A servo's pushrod moves each control surface of our aeroplane through a small lever on the surface. One lever must suit both ailerons, the elevator and the rudder.

Measure from the hinge line, along the surface. The wood begins 4.5 mm behind it, or 7 mm at the elevator's lever, where it is notched, and thins towards the trailing edge; 34 mm behind, the thinnest surface is only 5.4 mm thick. The pushrod's ball link has a 5 mm foot and an M2 screw, which holds it against the lever's side with the ball's centre 4.8 mm off that face. Its centre must lie square above the hinge line, 19 mm off the surface, so that the throw is equal both ways. Surfaces swing up to 25° each way.

A stalled servo pushes or pulls with up to 180 N, when the rudder is at full throw, roughly in line with the chord. Engine vibration never stops in flight, and there must be no play. Four per aircraft, 400 a year.

The eye has to hang over the hinge line, where there is no wood to stand on. So the foot sits further back and the lever leans forward from it. It is routed from 2.5 mm phenolic laminate: flat, stiff, and in need of no tool but the cutter.

The foot lies on the surface from 8 to 38 mm behind the hinge line. The tipping moment there is 180 N × 19 mm = 3.4 N m. The foot can't resist it: it only presses, and on just 2 mm of wood at each end of the tab, so the moment falls to the tab's glue. A tab, 22 mm long and 5 mm deep, is bonded into a slot in the wood; 5 mm is what the thinnest surface allows. Its two faces give 220 mm² of glue, so the direct shear is 0.8 MPa. About the tab's middle the moment is 180 × 21.5 = 3870 N mm, which adds 3870 × 11.3 / 9330 = 4.7 MPa at the corners: 4.9 MPa in all. The surfaces are of cedar, which shears at about 7 MPa, and the slot's faces are end grain, which holds glue far worse. So the tab as drawn has no safe margin against a stalled servo. Before it is made, a base plate must be added: 1.5 mm glass-epoxy laminate, 34 × 24 mm, from 8 to 42 mm behind the hinge line, slotted to fit round the foot and bonded with epoxy to the lever and the wood. Without the tab it would pull on the wood with 0.8 MPa, and cedar tears across the grain at about 1.5 MPa, so glue alone won't hold it safely. Four M2 screws with lock nuts, 8 mm to either side of the lever and 12 and 38 mm behind the hinge line, must clamp it through the wood to a second such plate, unslotted, on the far face. Then the wood is pressed, not pulled, and each screw carries only 3420 / 26 / 2 = 66 N. The glue in the plate's slot sees 3420 / (2 × 1.5 × 30² / 6) = 7.6 MPa, or 8 MPa with the direct shear; epoxy holds about 20 MPa on sanded glass-epoxy laminate. Small round reliefs at the tab's corners let the foot seat flat, since a cutter can't leave a sharp inside corner.

The eye is 9 mm across with a 2.2 mm hole. The M2 screw bears on it with 180 / (2 × 2.5) = 36 MPa.

But the ball pulls 4.8 + 1.25 = 6 mm beside the lever's middle, and so bends it sideways with 1.1 N m. At the edge of the ball link's foot the lever is 8.7 mm wide: 1090 / (8.7 × 2.5² / 6) = 120 MPa, and phenolic laminate breaks at 100 to 150 MPa. As drawn, the lever can snap when the servo stalls. Before it is made, the sheet must be changed to 2.5 mm glass-epoxy laminate (FR4), which bears over 300 MPa; the shape stays. It takes a carbide cutter, and its dust must be drawn off.

The part in CadQuery (millimetres):

```python
"""Horn. Its tab is bonded in the slot, and its eye stands over the hinge line

x = 0 is the hinge line, with +x forward; z = 0 is the wood's surface, with the tab on its +z side and the eye on its -z side."""

import cadquery as cq

M2_CLEAR = 2.2
HORN_T, HORN_REACH, HORN_TAB_X, HORN_TAB, HORN_DEPTH, HORN_EYE = 2.5, 19, -23, 22, 5, 4.5

rear, front = HORN_TAB_X - HORN_TAB / 2 - 4, HORN_TAB_X + HORN_TAB / 2 + 4

result = (
    cq.Workplane("XZ")
    .moveTo(0, -HORN_REACH)
    .circle(HORN_EYE)
    .extrude(HORN_T / 2, both=True)
    .polyline([(rear, 0), (rear, -2), (-2, -HORN_REACH - 3), (3, -HORN_REACH + 2), (front, 0)])
    .close()
    .extrude(HORN_T / 2, both=True)
    .moveTo(HORN_TAB_X, HORN_DEPTH / 2)
    .rect(HORN_TAB, HORN_DEPTH)
    .extrude(HORN_T / 2, both=True)
    .pushPoints([(HORN_TAB_X + end * (HORN_TAB / 2 + 0.9), 0.9) for end in (-1, 1)])
    .circle(1.3)
    .cutThruAll()  # reliefs for the cutter
    .pushPoints([(0, -HORN_REACH)])
    .circle(M2_CLEAR / 2)
    .cutThruAll()
)
```
